The tray is the floor of a hopping robot's body and joins batteries and boards to the hip. Datum: middle of the underside; x right, y back, z up; mm.
1. Hip bracket below, flat over x ±14, y -28 to 70: M3 screws at (±9.5, -21.5), (±9.5, 64); 5.3 holes at (0, 0), (0, 42). The hip's servos twist it with up to 5.5 N m, in pitch or roll.
2. Seven batteries, 75x17x35 high, 108 g, centred 89.5 out: at ±43 on front and sides, 0 at the back. Strapped; they slide out sideways.
3. Lid at z 38.5: M3 at (±72, ±72); M4 at (±60, 0), pulled up with 150 N.
4. Boards, holes 4 inside their corners: 130x59 at (0, -43, 12.5); 36x26 at (0, 4, 11); 78x50 at (-27, 49, 11); 50x50 at (40, 49, 11). Under the first, the controller, sockets 25.4x5 hang down to z 4 at (±30, -21.4), (±30, -64.6).
5. Leg guides need 18x28 free through the floor at (±29, 0).
6. Leads rise at (±53.5, 16).
7. Landings: 32 g. Two a year.

Posts, walls and board seats in many places suit one sintered PA12 piece, with no mould for two a year.

The front batteries reach furthest past the bracket's ends. At 32 g they press with 0.216 kg × 314 m/s² = 68 N, about 62 mm ahead of its flat. Two ribs 8 mm wide, 9 mm deep with the 3 mm floor, run over the bracket and take it at 4,200 / 216 = 19 MPa.

The side batteries reach further past the bracket, and each side presses with the same 68 N. At the inner edge of the guides' openings, 69.5 mm from the batteries' middle, that makes 4,700 N mm. Three ribs 2 mm wide cross the bracket; with the 70 mm of floor left along it they have a section modulus of 130 mm³, so their tops see 4,700 / 130 = 36 MPa. Sintered PA12 breaks at about 48 MPa, only 1.3 times as much. The walls' help is not counted, but nor is the weight of floor, lid and boards, and landings repeat: that is too little. They are the floor's weak spot and must be widened before the tray is printed: the rib at y -16 to 4 mm, which just fits between the guides' openings and the controller's sockets, and those at y -48, 38 and 64 to 6 mm. The three over the bracket then have 290 mm³ with the floor, and see 4,700 / 290 = 16 MPa.

A 2 mm wall stands behind the batteries. Hollow dividers 10 mm wide part each pair with 0.5 mm of play, and stops only 6 mm high hold the outer ends. Slots in the floor take the straps.

Two 5 mm pegs locate the bracket. Its screws, and the lid's, go into metal inserts, since they are undone for service. Webs tie the lid's posts to the walls.

The floor is open where the guides sweep. Each 14 mm lead hole has a post beside it, to which the leads are tied.

The part in CadQuery (millimetres):

```python
"""Tray."""

import math
import cadquery as cq

BOARD_PILOT = 2.3
INSERT_WALL = 0.5
LEAD_IN = 0.5
PILOT_H = 1.6
HIP_FORK_SCREWS = [(x, y) for x in (-9.5, 9.5) for y in (-21.5, 64)]  # close to the bracket's bent-down ends, where the hip's torque comes in
HIP_FORK_PEGS, PEG_D = [(0, 0), (0, 42)], 5
PACK_L = 75
PACK_H = 35
PACK_GAP = 11
PACK_PLAY = 0.5
PACK_STOP_H = 6
TRAY_HALF, TRAY_CORNER, FLOOR_T = 96, 9, 3
WALL_IN, WALL_T, WALL_WINDOW, WALL_WINDOW_AT = 79, 2, (26, 21), 53
RIB_T, RIB_H, RIBS_X, RIBS_Y = 2, 6, (-44.5, 44.5), (-48, -16, 38, 64)  # clear of the sockets under the controller
SPINE_T, SPINES_X = 8, (-12, 12)  # the two ribs over the hip fork, which carry the front packs when the leg bottoms
CORNER_POSTS, CORNER_POST_D = [(x, y) for x in (-72, 72) for y in (-72, 72)], 10
COLLAR_WINDOW, COLLAR_WINDOW_X = (18, 28), 29  # the leg guides rise into these when the hip rolls fully
CABLE_HOLE_AT, CABLE_HOLE_D = (53.5, 16), 14  # outside the guides' sweep
TIE_POST_X = 62.5
TIE_POST_D = 5.4
STRAP_SLOT = (16, 2.5)
STRAP_AT = 26
LID_HALF = 95
HANDLE_SCREWS = [(-60, 0), (60, 0)]
BOARD_Z = 11
BOARD_INSET = 4
BOARD_BOSS_D = 6.5
CONTROLLER, CONTROLLER_AT, CONTROLLER_Z = (130, 59), (0, -43), 12.5
IMU, IMU_AT = (36, 26), (0, 4)
DRIVER, DRIVER_AT = (78, 50), (-27, 49)
POWER, POWER_AT = (50, 50), (40, 49)
WALL_OUT = WALL_IN + WALL_T
LID_Z = FLOOR_T + PACK_H + PACK_PLAY
PACK_AT = (PACK_L + PACK_GAP) / 2
PACKS = [(side, at) for side in (0, 90, 270) for at in (-PACK_AT, PACK_AT)] + [(180, 0)]
STRAPS = [(side, math.copysign(STRAP_AT, at) if at else 0) for side, at in PACKS]


def corners(size, at=(0, 0)):
    """A board's four screws."""
    return [(at[0] + i * (size[0] / 2 - BOARD_INSET), at[1] + j * (size[1] / 2 - BOARD_INSET)) for i in (-1, 1) for j in (-1, 1)]


BOARD_SEATS = [(x, y, z) for size, at, z in ((CONTROLLER, CONTROLLER_AT, CONTROLLER_Z), (IMU, IMU_AT, BOARD_Z), (DRIVER, DRIVER_AT, BOARD_Z), (POWER, POWER_AT, BOARD_Z)) for x, y in corners(size, at)]


def on_side(side, along, out, z=0):
    """A place on one side of the torso."""
    return cq.Location((0, 0, 0), (0, 0, 1), side) * cq.Location((along, -out, z))


def plate_plan(half):
    """Outline of floor and lid, with the straps' slots."""
    return (
        cq.Sketch()
        .rect(2 * half, 2 * half)
        .vertices()
        .chamfer(TRAY_CORNER)
        .reset()
        .vertices()
        .fillet(6)
        .reset()
        .push([on_side(side, at, WALL_IN - STRAP_SLOT[1] / 2) for side, at in STRAPS])
        .rect(*STRAP_SLOT, mode="s")
        .reset()
    )


wall_h = LID_Z - FLOOR_T
floor_top = cq.Plane(origin=(0, 0, FLOOR_T))
tray = cq.Workplane("XY").placeSketch(plate_plan(TRAY_HALF)).extrude(FLOOR_T)

walls = (
    cq.Workplane(floor_top)
    .rect(2 * WALL_OUT, 2 * WALL_OUT)
    .rect(2 * WALL_IN, 2 * WALL_IN)
    .extrude(wall_h)
    .rarray(2 * WALL_OUT, 2 * WALL_OUT, 2, 2)
    .circle(0.6 * WALL_T)
    .extrude(wall_h)
    .pushPoints([on_side(180, way * (PACK_L / 2 + PACK_PLAY + WALL_T / 2), (WALL_OUT + LID_HALF) / 2) for way in (-1, 1)])
    .rect(WALL_T, LID_HALF - WALL_OUT)
    .extrude(wall_h)
)
tray = tray.union(walls)

# hollow dividers
divider_places = [on_side(side, 0, (WALL_IN + LID_HALF) / 2) for side in (0, 90, 270)]
dividers = (
    cq.Workplane(floor_top)
    .pushPoints(divider_places)
    .rect(PACK_GAP - 2 * PACK_PLAY, LID_HALF - WALL_IN)
    .extrude(wall_h)
    .edges("|Z")
    .fillet(2)
    .pushPoints(divider_places)
    .rect(PACK_GAP - 2 * PACK_PLAY - 2 * WALL_T, LID_HALF - WALL_IN - 2 * WALL_T)
    .cutBlind(wall_h)
)
tray = tray.union(dividers)

posts = (
    cq.Workplane(floor_top)
    .pushPoints(CORNER_POSTS + HANDLE_SCREWS)
    .circle(CORNER_POST_D / 2)
    .extrude(wall_h)
    # webs from the posts to the walls
    .polarArray((CORNER_POSTS[-1][0] + WALL_IN) / 2 * math.sqrt(2), 45, 360, 4)
    .rect(CORNER_POST_D, RIB_T)
    .extrude(wall_h)
    .pushPoints([(math.copysign(abs(x) + WALL_IN, x) / 2, y) for x, y in HANDLE_SCREWS])
    .rect(WALL_IN - HANDLE_SCREWS[1][0], RIB_T)
    .extrude(wall_h)
)
tray = tray.union(posts)

# low stops leave the packs' outer ends bare
for way in (-1, 1):
    stops = (
        cq.Workplane(floor_top)
        .pushPoints([on_side(side, way * (WALL_OUT + WALL_T / 2), (WALL_OUT + LID_HALF) / 2) for side in (0, 90, 180, 270)])
        .rect(WALL_T, LID_HALF - WALL_OUT)
        .extrude(PACK_STOP_H)
    )
    tray = tray.union(stops)

window = cq.Workplane("XY").box(WALL_WINDOW[0], WALL_T, WALL_WINDOW[1]).edges("|Y").fillet(4).val()
for side, at in [(side, at) for side in (0, 90, 180, 270) for at in (-WALL_WINDOW_AT, WALL_WINDOW_AT)]:
    place = on_side(side, at + (side == 180) * math.copysign(5, at), WALL_IN + WALL_T / 2, FLOOR_T + wall_h / 2)
    tray = tray.cut(window.moved(place))

# ribs lead the packs' weight to the fork
ribs = (
    cq.Workplane(floor_top)
    .pushPoints([(x, 0) for x in RIBS_X])
    .rect(RIB_T, 2 * WALL_IN)
    .extrude(RIB_H)
    .pushPoints([(x, 0) for x in SPINES_X])
    .rect(SPINE_T, 2 * WALL_IN)
    .extrude(RIB_H)
    .pushPoints([(0, y) for y in RIBS_Y])
    .rect(2 * WALL_IN, RIB_T)
    .extrude(RIB_H)
    .pushPoints(HIP_FORK_SCREWS)
    .circle(4.5)
    .extrude(RIB_H)
)
tray = tray.union(ribs)

for x, y, z in BOARD_SEATS:
    seat = cq.Workplane("XY", origin=(x, y, 0))
    tray = tray.union(seat.circle(BOARD_BOSS_D / 2).extrude(z))
    pilot = cq.Workplane("XY", origin=(x, y, 0)).circle(BOARD_PILOT / 2).extrude(z)
    tray = tray.cut(pilot)

pegs = (
    cq.Workplane("XY")
    .pushPoints(HIP_FORK_PEGS)
    .circle(PEG_D / 2)
    .extrude(-PILOT_H)
    .faces("<Z")
    .edges()
    .chamfer(LEAD_IN)
)
tray = tray.union(pegs)

tray = tray.cut(cq.Workplane("XY").pushPoints(HIP_FORK_SCREWS).circle(3 / 2 + INSERT_WALL).extrude(FLOOR_T + RIB_H))
for places, thread in ((CORNER_POSTS, 3), (HANDLE_SCREWS, 4)):
    tray = tray.cut(cq.Workplane("XY", origin=(0, 0, LID_Z)).pushPoints(places).circle(thread / 2 + INSERT_WALL).extrude(-9))

collar_windows = (
    cq.Workplane("XY")
    .pushPoints([(-COLLAR_WINDOW_X, 0), (COLLAR_WINDOW_X, 0)])
    .rect(*COLLAR_WINDOW)
    .extrude(FLOOR_T)
    .edges("|Z")
    .fillet(4)
)
cable_holes = (
    cq.Workplane("XY")
    .pushPoints([(way * CABLE_HOLE_AT[0], CABLE_HOLE_AT[1]) for way in (-1, 1)])
    .circle(CABLE_HOLE_D / 2)
    .extrude(FLOOR_T)
)
tray = tray.cut(collar_windows).cut(cable_holes)
tray = tray.edges("%CIRCLE").filter(lambda e: abs(e.radius() - CABLE_HOLE_D / 2) < 0.01).chamfer(LEAD_IN)

# the leg's leads are tied to these posts
tie_posts = (
    cq.Workplane("XY")
    .pushPoints([(-TIE_POST_X, CABLE_HOLE_AT[1]), (TIE_POST_X, CABLE_HOLE_AT[1])])
    .circle(TIE_POST_D / 2)
    .extrude(BOARD_Z)
)
result = tray.union(tie_posts)
```
